Guides a player's rod through the side wall of a table football game. The rod, 12.7 mm chromed steel, slides and spins in it by hand, fast and without lubricant at first.

From the wall's inner face outward:
- Wall 12 ± 0.2 mm thick, hole 18 mm, with a 4 mm round notch centred on the hole's edge.
- On the outside a snap collar, 31 mm across and 4 mm high, has to be held. Its lip is 1.7 mm thick, lies against the wall and has a 16.5 mm bore, widening to 18.5 mm behind the lip.
- On the inside a rubber bumper, 24 mm across, hits it with up to 200 N.
- A hand bearing down on the handle loads it sideways with about 170 N.

It must not turn with the rod. The rod is entered from inside. 320,000 a year.

Dry sliding on chromed steel points to acetal, and 320,000 a year to a multi-cavity injection mould.

The bore is 13.1 mm at its narrowest, 0.4 mm over the rod, and opens slightly outward for the mould's core. A 1 mm lead-in at the inner end guides the rod in.

A flange, 31 mm across and 2.5 mm thick, lies on the wall's inner face, so bumper blows press it against the board. The body is 0.08 mm tight in the hole, and a 3.8 mm key in the notch stops it turning.

Four slits, 12 mm long, make the outer end into fingers. Their barbs, 17.5 mm across, spring in by 0.5 mm to pass the collar's 16.5 mm lip. A finger is nearly a quarter of a tube, so the inner edges along its slits lie 2.1 mm from the axis it bends about. Over the 10.2 mm from its root to the barb they strain about 3 × 2.1 × 0.5 / 10.2² = 3 %, which acetal takes for a single snap. The barbs sit 2.2 mm beyond a 12 mm wall, 0.5 mm clear of the lip, so a thick board still latches.

CAD program (FreeCAD, mm):

```python
"""Bearing."""

from math import radians, tan

import FreeCAD as App
import Part
from FreeCAD import Vector

BOARD = 12
BEARING_BORE, BEARING_HOLE, BEARING_FLANGE = 13.1, 18, 31
FLANGE_T, COLLAR_T, LIP_T, BARB, LEAD_IN, SLIT_W, SLIT_L = 2.5, 4, 1.7, 0.5, 1, 2, 12
BARB_PLAY, NECK_PLAY, LATCH_PLAY, SEAT_TIGHT, KEY_D, KEY_L = 0.25, 0.15, 0.5, 0.08, 4, 4
WALL = 2
DRAFT = 1
BARB_Z = BOARD + LIP_T + LATCH_PLAY
Z_AXIS = Vector(0, 0, 1)


def turned(*points):
    """A solid of revolution about Z through (radius, height) points."""
    outline = [Vector(r, 0, z) for r, z in points]
    return Part.Face(Part.makePolygon(outline + outline[:1])).revolve(Vector(0, 0, 0), Z_AXIS, 360)


def lean(height, angle=DRAFT):
    return height * tan(radians(angle))


def rectangle(x, z, length, width):
    """A level rectangular wire centred on (x, 0, z)."""
    dx, dy = length / 2, width / 2
    corners = [Vector(x - dx, -dy, z), Vector(x + dx, -dy, z), Vector(x + dx, dy, z), Vector(x - dx, dy, z)]
    return Part.makePolygon(corners + corners[:1])


BEARING = (BEARING_BORE, BEARING_HOLE, BEARING_FLANGE, SEAT_TIGHT)


def bush_body(bore, hole, flange, tight):
    """A flange on the wall's inner face (z = 0), a seat so much larger than the hole, and a barb. The bore is narrowest at the flange."""
    seat, r, tip = (hole + tight) / 2, hole / 2 - BARB_PLAY, BOARD + COLLAR_T
    neck = r - BARB - NECK_PLAY
    return turned((bore / 2, LEAD_IN - FLANGE_T), (bore / 2 + LEAD_IN, -FLANGE_T), (flange / 2 - 1, -FLANGE_T), (flange / 2, -1.5),
                  (flange / 2, 0), (seat, 0), (seat, BOARD - 3), (neck, BOARD), (neck, BARB_Z), (r, BARB_Z), (r, BARB_Z + 0.3),
                  (neck, tip), (bore / 2 + lean(tip + FLANGE_T, DRAFT / 2), tip))


def bush(bore, hole, flange, tight, fingers):
    """Slit into fingers, whose barbs snap behind the collar."""
    part = bush_body(bore, hole, flange, tight)
    part = part.rotated(Vector(0, 0, 0), Z_AXIS, 180 / fingers)  # puts the seam in a slit, so no finger is split
    narrowing = 2 * lean(SLIT_L)
    tip = BOARD + COLLAR_T
    slit = Part.makeLoft([
        rectangle(hole / 2, tip, 4 * WALL, SLIT_W),
        rectangle(hole / 2, tip - SLIT_L, 4 * WALL - narrowing, SLIT_W - narrowing),
    ], True, True)
    for i in range(fingers):
        part = part.cut(slit.rotated(Vector(0, 0, 0), Z_AXIS, (180 + 360 * i) / fingers))
    return part


def bearing_key():  # lies in a notch of the hole and keeps the bearing from turning
    centre = Vector(BEARING_HOLE / 2, 0, 0)
    key = Part.makeCylinder(KEY_D / 2 - 0.1, KEY_L, centre)
    return key.rotated(centre, Z_AXIS, 180)  # turns the seam into the seat


result = bush(*BEARING, 4).fuse(bearing_key()).removeSplitter()
Part.show(result)
```
